Landing legs break, and the workshop must change one by undoing a single screw. Please design the fitting that joins the leg to the arm.

Datum: where the two axes cross. The arm is a horizontal carbon tube, 30 mm in diameter, that runs through. The fitting stays on it, bonded, with 4 mm rivets from front and rear, 24 mm inboard. The leg is an upright tube, 25 x 23 mm, with its top 17 mm below the datum. Two notches in that end, front and rear, 4.1 wide and 5.2 deep, set its heading. An M3 nut sits in its inboard wall, 58 mm below the datum.

A hard landing pushes 155 N up the leg and may bend it fore and aft with 34 N m. Propeller tips pass 44 mm outboard; cargo starts 50 mm inboard. Rain, -20 to 50 C. 600 a year.

Two crossing bores with keys make a shape that moulds well: slides pull the bores, and the halves part in the plane of both tubes. PA6-GF30 is tough enough for landings, and 600 a year carries the tool.

The arm's sleeve is 59 mm long, from 37 mm inboard to 22 outboard. The 34 N m twist then loads its glue with only about 0.4 MPa.

The leg enters 46 mm deep and butts on a ledge, so 155 N goes straight into the fitting at about 2 MPa under the tube's end. Two 4 mm keys enter its notches and hold its heading. Four undrafted flats, 25.1 mm apart, guide the tube closely, yet it slides out once the M3 screw is undone.

The upright sleeve widens from 28.6 mm toward 33 at the arm, where the bending is highest, about 20 MPa. The crotch is rounded by 1.5 mm against notches, and a thin gusset stiffens the inboard side. The screw's hole is drilled after moulding.

The part in build123d (millimetres):

```python
"""Leg socket."""

import math
from build123d import *

ARM_D = 30
LEG_D = 25
DRAFT = 0.7
GLUE = 0.2
M3_CLEAR = 3.2
SLEEVE_D = 34
RIVET_D = 4
SOCKET_D, SOCKET_LOW, LEG_TOP, SOCKET_SPAN = 28.6, -63, -17, (-37, 22)
GEAR_BLEND = 0.9  # the socket takes the landing, and has no notch at its crotch and gusset
SOCKET_FLARE_D = 33
SOCKET_FLARE_Z = -48
MOUTH_R = 0.8
SOCKET_KEY = -24
LEG_SCREW_Z = -58
KEY_W = 4
KEY_H = 5


def tan(degrees):
    return math.tan(math.radians(degrees))


def outline(plane, *points, r=0):
    with BuildSketch(plane) as sketch:
        Polygon(*points, align=None)
        if r:
            fillet(sketch.vertices(), r)
    return sketch.sketch


def half_section(*points):
    """(radius, z) points, to revolve about z."""
    return outline(Plane.XZ, *points)


def peg(d, length, plane, draft=DRAFT):
    """A round boss or core pin that narrows along the plane's normal."""
    return Solid.make_cone(d / 2, d / 2 - length * tan(draft), length, plane) if draft else Solid.make_cylinder(d / 2, length, plane)


def aft(x, y, z):
    return Plane((x, y, z), z_dir=(0, 1, 0))


def corners(part, inside, turn=35):
    """The edges at which a part's surface turns by so many degrees or more: in an inside corner, or else in an outside one."""
    normals = {}
    for face in part.faces():
        for edge in face.edges():
            normals.setdefault(edge, []).append(face.normal_at(edge @ 0.5))
    return ShapeList(edge for edge, (a, *others) in normals.items() for b in others if a.get_angle(b) > turn and part.is_inside(edge @ 0.5 + (a - b) / 50) == inside)


def bore(seat, d, depth):
    """A drilled hole, square into a seat."""
    return peg(d, depth + 1, seat.offset(-depth), 0)


def cross_cores(d, xs):
    """The two cores of a bore along x, which meet at x = 0."""
    return [peg(d + GLUE + 2 * abs(x) * tan(0.5), abs(x), Plane((x, 0, 0), z_dir=(-x, 0, 0)), 0.5) for x in xs]


def leg_core(mouth, floor, neck):
    """The core of a leg's socket along z, and its narrower end, which opens into the cross bore. It leaves two keys, and four flats without draft that guide the tube."""
    way = 1 if mouth > 0 else -1
    with BuildPart() as core:
        revolve(half_section((0, mouth), (LEG_D / 2 + GLUE / 2 + abs(mouth - floor) * tan(0.5), mouth), (LEG_D / 2 + GLUE / 2, floor), (neck / 2, floor), (neck / 2 - 0.2, 0), (0, 0)), Axis.Z)
        Box(LEG_D + 0.1, LEG_D + 0.1, 2 * abs(mouth), mode=Mode.INTERSECT)
        with BuildSketch(Plane.XY.offset(floor)):
            with GridLocations(1, LEG_D + 1.5, 1, 2):
                Rectangle(KEY_W, 4)
        extrude(amount=way * KEY_H, taper=DRAFT, mode=Mode.SUBTRACT)
    return core.part


LEG_SCREW_SEAT = Plane((-SOCKET_D / 2, 0, LEG_SCREW_Z), z_dir=(-1, 0, 0))


def mouths(builder, *ends):
    """The rims of a fitting's end faces, each the first or the last along an axis."""
    return [edge for axis, k in ends for edge in builder.faces().filter_by(GeomType.PLANE).sort_by(axis)[k].edges()]


drilled = True

start, end = SOCKET_SPAN
with BuildPart() as socket:
    add(peg(SLEEVE_D, end - start, Plane.YZ.offset(start), 0))
    revolve(half_section((0, 0), (SOCKET_FLARE_D / 2, 0), (SOCKET_D / 2, SOCKET_FLARE_Z), (SOCKET_D / 2, SOCKET_LOW), (0, SOCKET_LOW)), Axis.Z)  # it flares toward the arm
    fillet(corners(socket.part, True, 10), GEAR_BLEND + 0.6)
    fillet(mouths(socket, (Axis.X, 0), (Axis.X, -1), (Axis.Z, 0)), MOUTH_R)
    extrude(outline(Plane.XZ, (start + 1, -ARM_D / 2), (-LEG_D / 2, SOCKET_LOW + 9), (-LEG_D / 2, -ARM_D / 2)), amount=1.25, both=True)  # the gusset, inboard
    fillet(corners(socket.part, inside=True), GEAR_BLEND)
    add(cross_cores(ARM_D, SOCKET_SPAN), mode=Mode.SUBTRACT)
    add(leg_core(SOCKET_LOW, LEG_TOP, LEG_D - 2.5), mode=Mode.SUBTRACT)
    add(peg(RIVET_D + 0.1, SLEEVE_D, aft(SOCKET_KEY, -SLEEVE_D / 2, 0), 0), mode=Mode.SUBTRACT)
    if drilled:
        add(bore(LEG_SCREW_SEAT, M3_CLEAR, 3), mode=Mode.SUBTRACT)

result = socket.part
```
